We need the back wall of a snow blower's battery and electrics box, 300 a year.

Datum: x rearward, y from the middle, z from the ground. Outer face at x 1307, side plates at y ±297, floor from z 150 to 152, lid underside at z 618 with M8 screws at x 1291, y ±272.

Three batteries stand in a row just inside, at y -183.5, 0 and 183.5. Each is 181 mm wide and 167 high, with terminals 10 mm higher, on a tray at z 154 whose lip ends at z 172. They must come out through this wall. A shelf's rib hangs down to z 370 above them, and a step crosses the outside at z 412.

The wall also carries a fuse block with M4 fixings at y 2 and 178, z 548, an M12 aerial at y -150 and an M16 charging socket at y -70, both at z 560.

Getting the batteries out settles this wall. A battery has to be lifted over the tray's lip at z 172, so the opening's sill is at z 184. The terminals then pass at 184 + 177 = 361, under the shelf's rib at 370, and the opening ends at 374. Its 570 mm width lets all three leave straight back.

Six holes for M6 clinch nuts surround the opening, 10 mm outside its upper and lower edges. A bolted cover there still ends below the step.

The rest is a 2 mm mild steel sheet, laser cut and welded in. Its top folds 26 mm forward as a seat for the lid. It runs down to z 143, past the floor's edge, which leaves room for the weld. Holes for clinch nuts and those near the bend are drilled in a jig.

The model, in CadQuery:

```python
"""Rear wall."""

import cadquery as cq

SIDES = (-1, 1)  # left, right
CLEAR = {3: 3.4, 4: 4.5, 5: 5.5, 6: 6.6, 8: 9, 10: 11, 12: 13, 16: 16.5}
CLINCH = {4: (5.4, 7.9, 2), 6: (8.7, 11, 4)}  # self-clinching nuts: hole, body and its height
HULL_Y, HULL_T = 300, 3
HULL_IN = HULL_Y - HULL_T
HULL_REAR = 1307
HULL_LOW = 143
BOX_TOP = 620
WALL_T = 2
LID_T = 2
WALL_FLANGE = 26
HATCH_HALF, HATCH_LOW, HATCH_TOP, HATCH_LAP = 285, 184, 374, 10  # the batteries' hatch in the rear wall
HATCH_BOLTS = [(y, z) for z in (HATCH_LOW - HATCH_LAP, HATCH_TOP + HATCH_LAP) for y in (-260, 0, 260)]
LID_SCREWS = [(x, y) for x in (1100, 1291) for y in (-272, 272)]
REAR_AERIAL, AERIAL_THREAD, CHARGE_AT, CHARGE_THREAD = (-150, 560), 12, (-70, 560), 16  # on the rear wall
UNIT_EAR = 8
FUSES, FUSES_AT = (160, 64, 36), (90, 548)  # on the rear wall


def across(x):
    """The plane at x that y and z are sketched on; it faces +x."""
    return cq.Workplane("YZ", origin=(x, 0, 0))


TOP_FLANGE = BOX_TOP - LID_T


def unit_screws(centre, length):
    return [(centre[0] + s * (length / 2 + UNIT_EAR), centre[1]) for s in SIDES]


# folded sheet, its bend with an inside radius of one thickness
wall = (
    cq.Workplane("XZ")
    .moveTo(HULL_REAR, HULL_LOW)
    .lineTo(HULL_REAR, TOP_FLANGE - 2 * WALL_T)
    .tangentArcPoint((HULL_REAR - 2 * WALL_T, TOP_FLANGE), relative=False)
    .lineTo(HULL_REAR - WALL_FLANGE, TOP_FLANGE)
    .lineTo(HULL_REAR - WALL_FLANGE, TOP_FLANGE - WALL_T)
    .lineTo(HULL_REAR - 2 * WALL_T, TOP_FLANGE - WALL_T)
    .tangentArcPoint((HULL_REAR - WALL_T, TOP_FLANGE - 2 * WALL_T), relative=False)
    .lineTo(HULL_REAR - WALL_T, HULL_LOW)
    .close()
    .extrude(HULL_IN, both=True)
)

# lid screws in the flange
wall = wall.cut(
    cq.Workplane("XY", origin=(0, 0, TOP_FLANGE))
    .pushPoints(LID_SCREWS[2:])
    .circle(CLEAR[8] / 2)
    .extrude(-WALL_T)
)

# hatch
wall = wall.cut(
    across(HULL_REAR)
    .center(0, (HATCH_LOW + HATCH_TOP) / 2)
    .rect(2 * HATCH_HALF, HATCH_TOP - HATCH_LOW)
    .extrude(-WALL_T)
    .edges("|X")
    .fillet(5)
)

# round holes in the wall
for points, diameter in (
    (HATCH_BOLTS, CLINCH[6][0]),
    (unit_screws(FUSES_AT, FUSES[0]), CLINCH[4][0]),
    ([REAR_AERIAL], AERIAL_THREAD + 0.3),
    ([CHARGE_AT], CHARGE_THREAD + 0.3),
):
    wall = wall.cut(across(HULL_REAR).pushPoints(points).circle(diameter / 2).extrude(-WALL_T))

result = wall
```
